A round guard encloses the cable loop in a robot's fixed base. It comes in two halves, and this is the right one. Heights are from the floor; angles run from the front, about the base axis; right is as seen by someone facing the front.

- Upright plate at the back: its side edge lies 75 mm right of centre, from 207 to 226 behind the axis; M6 threads 216.5 behind, at heights 120 and 300.
- Joining strip inside the front seam, at 0°: M6 threads on the seam line at 120 and 300. Both halves must be held there.
- Outer rim band: inner radius 211; M4 threads at 40°, 90° and 140°, height 370.
- Room: foot below at 40, turning deck above at 387. Keep the inside clear to radius 200, including a glued 4 mm liner.
- Load: knocks, and the conduit pressing outward.
- The left half should come from the same tools.
- Oil mist; 1,500 a year.

Sheet steel suits a large, plain guard that takes knocks. Laser cutting, one fold and rolling need no tool of its own. I use 1.9 mm DC01, rolled to an outer radius of 211 mm to fit the rim, then painted. It stands from 42 to 378 mm, clear of foot and deck.

At the back, the sheet folds with a 2 mm inside radius into a 28 mm tab that lies on the plate's edge.

The seam has only two screws on its line, and each half needs one. So this half has a tongue at height 300, reaching 7 mm past the seam, with a 6.6 mm hole. At 120 it has a notch for the other half's tongue. These heights lie evenly about the middle at 210, so the same shape turned upside down makes the left half. Only the three rim holes move to the other edge. Elsewhere the edge stops 0.3 mm short of the seam line.

The part in build123d (millimetres):

```python
"""Drum right."""

import math
from types import SimpleNamespace as Sizes
from typing import NamedTuple
from build123d import *

X, Y, Z, ORIGIN = Vector(1, 0, 0), Vector(0, 1, 0), Vector(0, 0, 1), Vector(0, 0, 0)
STOCK = 3  # machining allowance of the castings
LEAD_IN = 0.5
PITCH = {3: 0.5, 4: 0.7, 5: 0.8, 6: 1, 8: 1.25, 10: 1.5, 12: 1.75, 20: 2.5}
CLEARANCE = {3: 3.4, 4: 4.5, 5: 5.5, 6: 6.6, 8: 9, 10: 11, 12: 13.5, 20: 22}
DOWEL = Sizes(d=6, length=16, hole=9)
NOTCH = Sizes(angle=120, depth=1.2, length=8, mark=0.4)
BACK_WALL = Sizes(face=226, sheet=19.05, half=75, low=41, top=384, window=50, screws=50, gauge=213)
DRUM = Sizes(r=211, sheet=1.9, bend=2, low=42, high=378, gap=0.3, tongue=7, screws=(120, 300), tab_hole=216.5)
RIM = Sizes(sheet=4.76, low=356, high=384, start=0.4, end=156, screw_z=370, screws=(40, 90, 140))
BOX = Sizes(side=150, depth=90, wall=5, floor=6, corner=10, heights=(128, 290), floor_screws=100, lid_screws=132, lid=4.76, stagger=37)


class Seat(NamedTuple):
    """A machined round face, pocket or bore, sunk from `at` against `up`."""
    name: str
    up: Vector
    at: Vector
    d: float
    depth: float
    cored: float = 0
    above: float = 0
    fit: bool = False


class Groove(NamedTuple):
    """A ring groove in a machined face; d is its outside."""
    name: str
    up: Vector
    at: Vector
    d: float
    width: float
    depth: float


class Flat(NamedTuple):
    """A machined rectangular face; `walled` if metal stands beside it."""
    name: str
    up: Vector
    at: Vector
    length: float
    width: float
    above: float = 2 * STOCK
    walled: bool = False


class Holes(NamedTuple):
    """A pattern of holes; kind is drill, tap, ream or flat (a counterbore or spot face)."""
    name: str
    up: Vector
    points: list
    d: float
    depth: float
    kind: str = "drill"
    above: float = 0
    fine: float = 0

    @property
    def pitch(self):
        return self.fine or PITCH[self.d]

    @property
    def drilled(self):
        """Diameter and full depth of the drilled hole."""
        if self.kind == "tap":
            return round(self.d - self.pitch + 0.001, 1), self.depth + 2 * self.pitch
        return (round(self.d - (0.5 if self.d > 13 else 0.2), 1), self.depth + 1) if self.kind == "ream" else (self.d, self.depth)


class Notch(NamedTuple):
    """A V groove, milled along a line."""
    name: str
    up: Vector
    at: Vector
    along: Vector
    length: float = NOTCH.length
    depth: float = NOTCH.depth


def plane(origin, up, x=None):
    return Plane(origin, x_dir=x or (Z if abs(up.X) > 0.99 else X - up * up.X), z_dir=up)


def place(origin, up=Z, x=None):
    return plane(origin, up, x).location


def polar(r, angle, z=0):
    return Vector(r * math.cos(math.radians(angle)), r * math.sin(math.radians(angle)), z)


def corners(centre, up, length, width):
    return [plane(centre, up).from_local_coords((u * length / 2, v * width / 2)) for u, v in ((1, 1), (-1, 1), (-1, -1), (1, -1))]


def shifted(points, by):
    return [p + by for p in points]


def spun(points, origin=ORIGIN, up=Z, blends=()):
    """A body of revolution from (radius, height) corners; blends are (corner's number, radius)."""
    with BuildPart() as body:
        with BuildSketch(Plane.XZ) as section:
            Polygon(*points, align=None)
            for k, radius in blends:
                fillet(section.vertices().sort_by_distance((*points[k], 0))[0], radius)
        revolve(axis=Axis.Z)
    return body.part.solid().moved(place(origin, up))


def tube(d, bore, low, high):
    return spun([(bore / 2, low), (d / 2, low), (d / 2, high), (bore / 2, high)])


def cutters(feature):
    """The solids that a machined feature takes away."""
    f = feature
    if isinstance(f, Flat):
        return [Solid.extrude(plane(f.at, f.up) * rounded(f.length, f.width, 10), f.up * f.above)]
    if isinstance(f, Groove):
        return [tube(f.d, f.d - 2 * f.width, -f.depth, 0).moved(place(f.at, f.up))]
    if isinstance(f, Notch):
        flare = math.tan(math.radians(NOTCH.angle / 2))
        return [stack(lobes((-f.length / 2, 0, 0), (f.length / 2, 0, 0)), [(h - f.depth, -h * flare) for h in (0.02, f.depth + 0.5)], plane(f.at, f.up, f.along))]
    r, top = f.d / 2, f.above
    if isinstance(f, Seat):
        mouth = [(r, -LEAD_IN), (r + LEAD_IN, 0), (0, 0)] if f.fit else [(r, top), (0, top)]
        return [spun([(0, -f.depth), (r, -f.depth), *mouth], f.at, f.up)]
    core, deep = f.drilled
    tip = 0 if f.kind == "flat" else core / 2 * math.tan(math.radians(20))
    hole = spun(list(dict.fromkeys([(0, -deep - tip), (core / 2, -deep), (core / 2, -f.depth), (r, -f.depth), (r, top), (0, top)])))
    return [hole.moved(place(p, f.up)) for p in f.points]


def machine(features):
    """Cuts faces, seats and holes into the piece that is being built."""
    for feature in features:
        add(cutters(feature), mode=Mode.SUBTRACT)


def named(*features):
    return {feature.name: feature for feature in features}


def rounded(length, width, r, at=(0, 0), angle=0):
    with BuildSketch() as sketch:
        with Locations(at):
            RectangleRounded(length, width, r, rotation=angle)
    return sketch.face()


def hull(*circles):
    """The outline round (x, y, radius) circles, which are listed anticlockwise."""
    pairs = list(zip(circles, circles[1:] + circles[:1]))
    normals = [math.degrees(math.atan2(b[1] - a[1], b[0] - a[0]) - math.acos((a[2] - b[2]) / math.dist(a[:2], b[:2]))) for a, b in pairs]
    edges = []
    for k, (a, b) in enumerate(pairs):
        sweep = (normals[k] - normals[k - 1]) % 360
        arc = [Vector(a[:2]) + polar(a[2], normals[k] - sweep * part) for part in (1, 0.5, 0)]
        edges += [Edge.make_three_point_arc(*arc), Edge.make_line(arc[-1], Vector(b[:2]) + polar(b[2], normals[k]))]
    return Face(Wire(edges))


def stack(outline, levels, on=Plane.XY):
    """A drafted body: outline(inset) at each (height, inset)."""
    return Solid.make_loft([(on.offset(height) * outline(inset)).outer_wire() for height, inset in levels], ruled=True)


def lobes(*circles):
    return lambda inset: hull(*[(x, y, r - inset) for x, y, r in circles])


BOX_CENTRES = [Vector(-BACK_WALL.face, 0, z) for z in BOX.heights]
BACK_SCREWS = [Vector(-DRUM.tab_hole, k * BACK_WALL.screws, 0) for k in (-1, 0, 1)]
BACK_DOWELS = [(a + b) / 2 + Z * BACK_WALL.low for a, b in zip(BACK_SCREWS, BACK_SCREWS[1:])]
BACK_CUTS = named(
    Holes("foot threads", -Z, shifted(BACK_SCREWS, Z * BACK_WALL.low), 8, 19, "tap"),
    Holes("dowel holes", -Z, BACK_DOWELS, DOWEL.d + 0.02, DOWEL.hole, "ream"),
    Notch("A1 notch", Z, Vector(-BACK_WALL.gauge, 0, BACK_WALL.top), X),
    Holes("box threads", -X, [p for centre in BOX_CENTRES for p in corners(centre, -X, BOX.floor_screws, BOX.floor_screws)], 6, 12, "tap"),
    *[Holes(f"drum threads {name}", Y * side, [Vector(-DRUM.tab_hole, side * BACK_WALL.half, z) for z in DRUM.screws], 6, 12, "tap") for name, side in (("right", 1), ("left", -1))])
DRUM_START = -math.degrees(DRUM.tongue / DRUM.r)
DRUM_END = 180 - math.degrees(math.asin((BACK_WALL.half + DRUM.sheet + DRUM.bend) / (DRUM.r + DRUM.bend)))
DRUM_MIDDLE = (DRUM.low + DRUM.high) / 2
RIM_HOLES = {side: [Holes("rim hole", polar(1, angle), [polar(DRUM.r, angle, DRUM_MIDDLE + side * (RIM.screw_z - DRUM_MIDDLE))], CLEARANCE[4], DRUM.sheet + 2, above=1) for angle in RIM.screws] for side in (1, -1)}


def seam_cut():
    """What each half loses along the seam: it keeps a tongue for one screw and is notched for the other half's."""
    with BuildSketch() as cut:
        with Locations((DRUM.gap, 0)):
            Rectangle(2 * DRUM.tongue, DRUM.high + 1, align=(Align.MAX, Align.MIN))
        with Locations((0, DRUM.screws[0])):
            Rectangle(2 * DRUM.tongue + 4 * DRUM.gap, 2 * DRUM.tongue + 4 * DRUM.gap)
        with Locations((0, DRUM.screws[1])):
            Rectangle(2 * DRUM.tongue + 2, 2 * DRUM.tongue, mode=Mode.SUBTRACT)
            Circle(CLEARANCE[6] / 2)
    return cut.sketch


side = 1

knee, outer = polar(DRUM.r + DRUM.bend, DRUM_END), DRUM.bend + DRUM.sheet
with BuildPart() as wall:
    with BuildSketch(Plane.XY.offset(DRUM.low)):
        with BuildLine():
            for r, bend in ((DRUM.r, DRUM.bend), (DRUM.r - DRUM.sheet, outer)):
                CenterArc(ORIGIN, r, DRUM_START, DRUM_END - DRUM_START)
                CenterArc(knee, bend, 270, DRUM_END - 90)
                Line(knee - Y * bend, (-BACK_WALL.face, knee.Y - bend))
            Line(polar(DRUM.r, DRUM_START), polar(DRUM.r - DRUM.sheet, DRUM_START))
            Line((-BACK_WALL.face, knee.Y - DRUM.bend), (-BACK_WALL.face, knee.Y - outer))
        make_face()
    extrude(amount=DRUM.high - DRUM.low, dir=Z)
    extrude(Plane.YZ * seam_cut(), DRUM.r + 1, dir=X, mode=Mode.SUBTRACT)
    machine([Holes("tab holes", Y, shifted(BACK_CUTS["drum threads right"].points, Y * 3), CLEARANCE[6], 5), *RIM_HOLES[side]])

result = wall.part
```
